Two power supplies in the base of a soldering robot have their threads underneath, where nobody can reach once the base is closed. We need a carrier that lets both be fixed outside and lifted in or out from above, through a 300 x 470 mm opening.

Datum: x = 0 on the supplies' common centreline, y along it.

- 24 V supply: 115 mm wide, y -202.5 to 12.5, 660 g; M4 threads at x ±25, y -170 and -20.
- 48 V supply: 97 mm wide, y 35.5 to 194.5, 480 g; M3 threads at x 0, y 76 and 154.
- The flat floor has flush M3 nuts at x -45 and 30, y -209 and 201, and 10 mm holes under all six supply threads.

The opening spans x -255 to 45 and y -235 to 235, in a deck whose underside is 82.5 mm above the floor. Both supplies are 30 mm high. Other units begin at x = -66.5 with fixing ears, which are under 4 mm high with their screws; their bodies begin at x = -75. Indoors, dry. 200 a year.

The carrier lies flat on the floor, so it needs stiffness only while it is being lifted with 1.14 kg on it. A flat plate of 1.5 mm galvanised steel does that. It is laser cut, has no bends and needs no paint inside the base.

It is 115 mm wide, like the larger supply, and 422 mm long. That puts 6 mm of metal beyond the centres of the four floor screws. Their 5.7 mm heads stay 3.6 mm clear of the supplies' ends, so a driver reaches them from above. The plate's edge at x = 57.5 lies 12.5 mm under the deck, so the plate doesn't go straight up: it is raised 5 mm, over the other units' ears, moved 15 mm towards them and then lifted out, with 2.5 mm to spare on either side.

Six clearance holes take the supplies' screws from below: four of 4.5 mm and two of 3.4 mm. Their heads drop into the floor's 10 mm holes, and the plate still sits flat. The corners have a 3 mm radius.

The part in build123d (millimetres):

```python
"""Supply plate. Here the supplies' centreline is at x = 105 and the floor's top at z = 9.5; y is as in the brief."""

import math
from collections import namedtuple
from build123d import *

SHEET = 1.5
UP = (0, 0, 1)
DOWN = (0, 0, -1)
FRONT = (1, 0, 0)
FAR = (0, 1, 0)
BOTH = (-1, 1)
CLEARANCE = {3: 3.4, 4: 4.5, 5: 5.5, 6: 6.6, 8: 9}
COUNTERBORE = {3: 6.5, 4: 8, 5: 9.5, 8: 15}
BUTTON = "ISO7380"
Screws = namedtuple("Screws", "kind m length places")


def facing(way, *points):
    """Places whose z axis points the given way."""
    return [Plane(origin=p, x_dir=FAR if abs(way[0]) > 0.99 else None if 0 < abs(way[0]) else FRONT, z_dir=way).location for p in points]


def screws(kind, m, length, way, points, *more):
    """A set of screws: the heads bear at the points and look the given way."""
    return Screws(kind, m, length, facing(way, *points) + [p for w, ps in zip(more[::2], more[1::2]) for p in facing(w, *ps)])


TRAY_Z = 8
TRAY_TOP = TRAY_Z + SHEET
Unit = namedtuple("Unit", "size places holes m", defaults=[3])
SUPPLY_24 = Unit((115, 215, 30), [(105, -95)], [(a * 25, b * 75) for a in BOTH for b in BOTH], 4)
SUPPLY_48 = Unit((97, 159, 30), [(105, 115)], [(0, b * 39) for b in BOTH])
SUPPLIES = (SUPPLY_24, SUPPLY_48)
SUPPLY_PLATE_X, SUPPLY_PLATE_Y = (47.5, 162.5), (-215, 207)
SUPPLY_SCREWS = [screws(BUTTON, unit.m, unit.m + 2, DOWN, [(x + u, y + v, TRAY_TOP) for x, y in unit.places for u, v in unit.holes]) for unit in SUPPLIES]
SUPPLY_PLATE_SCREWS = screws(BUTTON, 3, 5, UP, [(x, y, TRAY_TOP + SHEET) for x in (60, 135) for y in (SUPPLY_PLATE_Y[0] + 6, SUPPLY_PLATE_Y[1] - 6)])
SUB = Mode.SUBTRACT


def corner_arc(before, at, after, r):
    a, b = (before - at).normalized(), (after - at).normalized()
    half = math.radians(a.get_angle(b)) / 2
    return at + a * (r / math.tan(half)), at + (a + b).normalized() * (r / math.sin(half) - r), at + b * (r / math.tan(half))


def outline(*corners, r=0):
    """A sketch through corners (u, v), or (u, v, radius) where one is rounded otherwise than by r."""
    points = [Vector(c[0], c[1]) for c in corners]
    arcs = [corner_arc(points[k - 1], p, points[(k + 1) % len(points)], radius) if (radius := c[2] if len(c) > 2 else r) else (p,) for k, (p, c) in enumerate(zip(points, corners))]
    edges = []
    for arc, following in zip(arcs, arcs[1:] + arcs[:1]):
        if len(arc) > 1:
            edges.append(Edge.make_three_point_arc(*arc))
        if (arc[-1] - following[0]).length > 1e-6:
            edges.append(Edge.make_line(arc[-1], following[0]))
    face = Face(Wire(edges))
    return face if face.normal_at().Z > 0 else -face


def oblong(u, v, r=0):
    return outline((u[0], v[0]), (u[1], v[0]), (u[1], v[1]), (u[0], v[1]), r=r)


def prism(axis, sketch, span, mode=Mode.ADD, at=Location()):
    """Extrudes a sketch along "x" (drawn in y, z), "y" (drawn in x, z) or "z" (drawn in x, y)."""
    low, high = sorted(span)
    plane = Plane(at * {"x": Plane.YZ.offset(low), "y": Plane.XZ.offset(-high), "z": Plane.XY.offset(low)}[axis].location)
    extrude(plane.location * sketch, amount=high - low, dir=plane.z_dir, mode=mode)


def holes(places, d, depth, start=0, mode=SUB):
    """Holes along each place's -z, from `start` to `depth` below it."""
    with Locations(*[p * Pos(0, 0, -(start + depth) / 2) for p in places]):
        Cylinder(d / 2, depth - start, mode=mode)


def cleared(group, grip, sunk=0):
    """Clearance holes through `grip` under the heads, with counterbores if the heads are sunk."""
    holes(group.places, CLEARANCE[group.m], grip)
    if sunk:
        holes(group.places, COUNTERBORE[group.m], 0, -sunk)


with BuildPart() as plate:
    prism("z", oblong(SUPPLY_PLATE_X, SUPPLY_PLATE_Y, 3), (TRAY_TOP, TRAY_TOP + SHEET))
    for group in (*SUPPLY_SCREWS, SUPPLY_PLATE_SCREWS):
        cleared(group, SHEET)

result = plate.part
```
